A guard over the track at a robot's rear left and front right corners, which also carries an edge sensor; 400 a year. Sizes: y from the robot's middle plane, z from the glass, x from the guard's middle, positive toward the robot's middle.

- Deck top z 170: M5 at x ±39, y 127. A lid's side stands at y 120.
- Belt: outer edge y 242, top z 150.
- Track plate: inner face y 251; M5 screws from outside at x ±39, z 42. A bearing holder 44 across stands 11 inward from it at x -5, z 75; at the rear an axle 15 thick slides at z 59, its middle between x -18 and 7.
- Sensor: flat back, upright, at y 272; two M3 at x -33 and -45, z 136. It looks down from z 114, and a cone of 10 degrees a side must stay free. Its lead leaves the back at z 123 and crosses the belt at x -39, held by M4 clips at x -29.5, y 182 and 232.

Stay inside y 300. Spray, knocks, bare hands.

Deck, track plate and sensor each want a differently placed face, so one 2 mm sheet of 5052 is folded through them. A flat top lies on the deck from y 121.5, just clear of the lid. A skirt leans inward from y 284 to 251, and a foot stands against the plate's inner face, 7 mm from the belt.

The guard is 100 long. A notch 58 wide and up to z 99 lets the foot straddle the bearing holder with about 2 mm to spare. The foot takes clinch nuts, because nobody can reach behind it.

The skirt leans, but the sensor must hang plumb. So a tab 22 wide is cut from the skirt and bent upright with its face at y 272. The notch left below it passes the lead. The beam needs no notch: it starts at z 114, where the skirt is already back at y 255, and even from the sensor's back a cone of 10 degrees comes in no further than y 257 by the foot's end at z 32. The lead's clips go on flush studs in holes of 4, which keep the top smooth.

Left as cut, the edges would be sharp to a bare hand, and so would five corners: the top's two beside the lid, the skirt's below the sensor's notch and the tab's lower two. So these corners are rounded to 3 mm and all edges broken by 0.3 mm, except at the holes for clinch nuts and studs, which grip by the metal at the hole's rim. The foot's two lower corners beside its notch stay square: on the robot they lie behind the track plate, out of a hand's reach, but whoever fits the guard can still touch them.

CAD program (CadQuery, mm):

```python
"""Mirrored cover. For the rear left and the front right corner."""

import cadquery as cq

SIDES = (-1, 1)  # right, left
FORE = (1, 0, 0)
CLEAR = {3: 3.4, 4: 4.5, 5: 5.5, 6: 6.6}
CLINCH_HOLE = {4: 5.4, 5: 6.4}
TUB_W = 276
DECK_Z = 170
WALL_Y = TUB_W / 2
EDGE_BREAK = 0.3
COVER_W = 100
COVER_T = 2
COVER_ROOT, COVER_REACH, COVER_KNEE = 121.5, 284, 106
COVER_FOOT_Z, COVER_NOTCH_W, COVER_NOTCH_Z = 32, 58, 99  # foot behind the track plate
COVER_SCREW_DX, COVER_SCREW_Y, COVER_FOOT_SCREW_Z = 39, 127, 42
EDGE_DX = 39
EDGE_Y = 278
EDGE_W = 12
EDGE_SCREW_DX = 6
EDGE_SCREW_Z = 136
EDGE_TAB_W = 22
EDGE_TAB_Z = 130
EDGE_TAB_RELIEF = 2
EDGE_NOTCH_L = 34
EDGE_BACK = EDGE_Y - EDGE_W / 2
LEAD_CLIP_YS = (182, 232)
LEAD_CLIP_ARM = 9.5
BELT_Y = 197
PLATE_T = 5
INNER_Y = WALL_Y + PLATE_T  # the two faces that look at the wheels
OUTER_Y = 2 * BELT_Y - INNER_Y


def outline(corners):
    """A polygon through corners (x, y, radius)."""
    sketch = cq.Sketch().polygon([c[:2] for c in corners + corners[:1]])
    for x, y, radius in corners:
        if radius:
            sketch = sketch.reset().vertices(cq.selectors.NearestToPointSelector((x, y, 0))).fillet(radius)
    return sketch.reset()


def folded(points, t):
    """The section of a bent sheet. The metal lies to the left of the points; bends have an inside radius of t."""
    face = [cq.Vector(*p) for p in points]
    ways = [(b - a).normalized() for a, b in zip(face, face[1:])]
    near, far = [(*points[0], 0)], [(face[0].x - ways[0].y * t, face[0].y + ways[0].x * t, 0)]
    for p, a, b in zip(face[1:], ways, ways[1:]):
        left, shift = a.cross(b).z > 0, (a + b) * (t / (1 + a.dot(b)))
        near.append((p.x, p.y, 2 * t if left else t))
        far.append((p.x - shift.y, p.y + shift.x, t if left else 2 * t))
    ends = [(*points[-1], 0), (face[-1].x - ways[-1].y * t, face[-1].y + ways[-1].x * t, 0)]
    return outline(near + ends + far[::-1])


def make_corner_cover():
    """The front left cover, its middle on x = 0; turned round, it serves the rear right corner."""
    top = DECK_Z + COVER_T
    lean = cq.Vector(0, COVER_REACH - OUTER_Y, top - COVER_KNEE).normalized()
    tab_root = cq.Vector(COVER_W / 2, OUTER_Y, COVER_KNEE) + lean * ((EDGE_BACK - OUTER_Y) / lean.y)
    notch_top, tab_top = [tab_root + lean * (k * EDGE_TAB_RELIEF) for k in (1, 2)]

    section = folded([(OUTER_Y, COVER_FOOT_Z), (OUTER_Y, COVER_KNEE), (COVER_REACH, top), (COVER_ROOT, top)], COVER_T)
    cover = (
        cq.Workplane("YZ", origin=(-COVER_W / 2, 0, 0))
        .placeSketch(section)
        .extrude(COVER_W)
        .edges("|Y and <Z")
        .fillet(10)
    )
    cover = cover.cut(
        cq.Workplane("XY")
        .box(COVER_NOTCH_W, COVER_T, 2 * COVER_NOTCH_Z)
        .edges("|Y")
        .fillet(12)
        .translate((0, OUTER_Y - COVER_T / 2, 0))
    )
    cover = cover.cut(
        cq.Workplane("XY", origin=(0, 0, top))
        .pushPoints([(way * COVER_SCREW_DX, COVER_SCREW_Y) for way in SIDES])
        .circle(CLEAR[5] / 2)
        .extrude(-COVER_T)
    )

    # the edge sensor's tab is cut from the skirt; its lead passes the notch
    notch_l, notch_w = EDGE_NOTCH_L + EDGE_TAB_RELIEF, EDGE_TAB_W + EDGE_TAB_RELIEF
    cover = cover.cut(
        cq.Workplane(cq.Plane(notch_top, lean, lean.cross(cq.Vector(*FORE))))
        .center(-notch_l / 2, -notch_w / 2)
        .rect(notch_l, notch_w)
        .extrude(-COVER_T)
    )
    tab = folded([(EDGE_BACK, EDGE_TAB_Z), (EDGE_BACK, tab_root.z), (tab_top.y, tab_top.z)], COVER_T)
    cover = cover.union(
        cq.Workplane("YZ", origin=(COVER_W / 2 - EDGE_TAB_W, 0, 0)).placeSketch(tab).extrude(EDGE_TAB_W)
    )
    cover = cover.cut(
        cq.Workplane("XZ", origin=(0, EDGE_BACK, 0))
        .pushPoints([(EDGE_DX + way * EDGE_SCREW_DX, EDGE_SCREW_Z) for way in SIDES])
        .circle(CLEAR[3] / 2)
        .extrude(COVER_T)
    )

    # Bare hands touch the guard: its five open corners are rounded, then all rims broken; edges through the sheet and the lines of its bends stay
    through = lambda edge: abs(edge.Length() - COVER_T) < 0.01 and abs(edge.startPoint().x - edge.endPoint().x) < 0.01
    bend = lambda edge: min(abs(edge.Length() - COVER_W), abs(edge.Length() - EDGE_TAB_W)) < 0.01
    notch_foot = notch_top - lean * notch_l
    corners = [(way * COVER_W / 2, COVER_ROOT, top) for way in SIDES] + [notch_foot.toTuple()]
    corners += [(x, EDGE_BACK, EDGE_TAB_Z) for x in (COVER_W / 2 - EDGE_TAB_W, COVER_W / 2)]
    cover = cover.newObject(
        [cover.edges(cq.selectors.NearestToPointSelector(corner)).val() for corner in corners]
    ).fillet(3)
    cover = cover.edges().filter(lambda edge: not through(edge) and not bend(edge)).chamfer(EDGE_BREAK)

    # Clinch nuts and flush studs grip by the rims of their holes, which come last and stay unbroken
    cover = cover.cut(
        cq.Workplane("XZ", origin=(0, OUTER_Y, 0))
        .pushPoints([(way * COVER_SCREW_DX, COVER_FOOT_SCREW_Z) for way in SIDES])
        .circle(CLINCH_HOLE[5] / 2)
        .extrude(COVER_T)
    )
    return cover.cut(
        cq.Workplane("XY", origin=(0, 0, top))
        .pushPoints([(EDGE_DX - LEAD_CLIP_ARM, y) for y in LEAD_CLIP_YS])
        .circle(4 / 2)
        .extrude(-COVER_T)
    )


result = make_corner_cover().mirror("YZ")
```
